- Earths the metal plate of a mains grill through a plug-in control. It must connect at least 2 mm before the live pins and part after them.
- Datum: the flat face of an aluminium flange, 6 mm thick, with an M4 thread right through it.
- A spring lock washer 0.9 mm thick lies on that face, under the pin.
- The two live pins end 28 mm from the face. The nearest is 8 mm away, centre to centre, and has a ceramic bead of 6.6 mm diameter round its root.
- A temperature probe of 6 mm diameter lies 11 mm away on the other side.
- The socket's sprung jaws are made for a round pin of 4 mm and stand 3.45 mm apart.
- Plugged and unplugged at every use, beside a casting at over 200 °C.
- 60,000 a year.

The joint has to stay metal to metal, so the pin screws straight into the flange and clamps only the lock washer.

It is brass C260, which conducts well and can be cold headed, with 5 µm of nickel against tarnish. Two blows form the blank, the collar is trimmed to a hexagon and the M4 thread is rolled. At 60,000 a year that wastes far less brass than turning.

The hexagon is 6 mm across its flats and 2.5 mm thick. Its corners reach 3.5 mm from the centre, which leaves about 1.2 mm to the ceramic bead. The thread is 8 mm long, enough to use all 6 mm of the flange after the washer.

The pin stands 30.1 mm above the washer, so its tip is 31 mm from the face, 3 mm beyond the live pins. The last 3 mm taper to 2.4 mm, which enters the 3.45 mm gap and spreads the jaws.

The part in CadQuery (millimetres):

```python
"""Earth pin. Its z = 0 is the collar's underside, which lies on the lock washer, 0.9 above the flange's face; z runs toward the tip.
TERMINAL_X (the flange's face) and PIN_TIP (the live pins' ends) are measured from the grill's middle."""

import math

import cadquery as cq

TERMINAL_X = 203
PIN_D = 4
PIN_TIP = 231
PIN_TAPER = 3
PIN_POINT = 2.4
EARTH_THREAD = 8
LOCK_WASHER = 0.9


def pin(z0, z1):
    """A contact pin with its tapered point."""
    return (
        cq.Workplane("XZ")
        .polyline([
            (0, z0),
            (PIN_D / 2, z0),
            (PIN_D / 2, z1 - PIN_TAPER),
            (PIN_POINT / 2, z1),
            (0, z1),
        ])
        .close()
        .revolve(360, (0, 0, 0), (0, 1, 0))
    )


EARTH_PIN_L = PIN_TIP + 3 - TERMINAL_X - LOCK_WASHER  # its tip stands 3 beyond the live pins, and makes first

collar = cq.Workplane("XY").polygon(6, 2 * 3 / math.cos(math.pi / 6)).extrude(2.5)

result = pin(-EARTH_THREAD, EARTH_PIN_L).union(collar)  # M4 below the collar
```
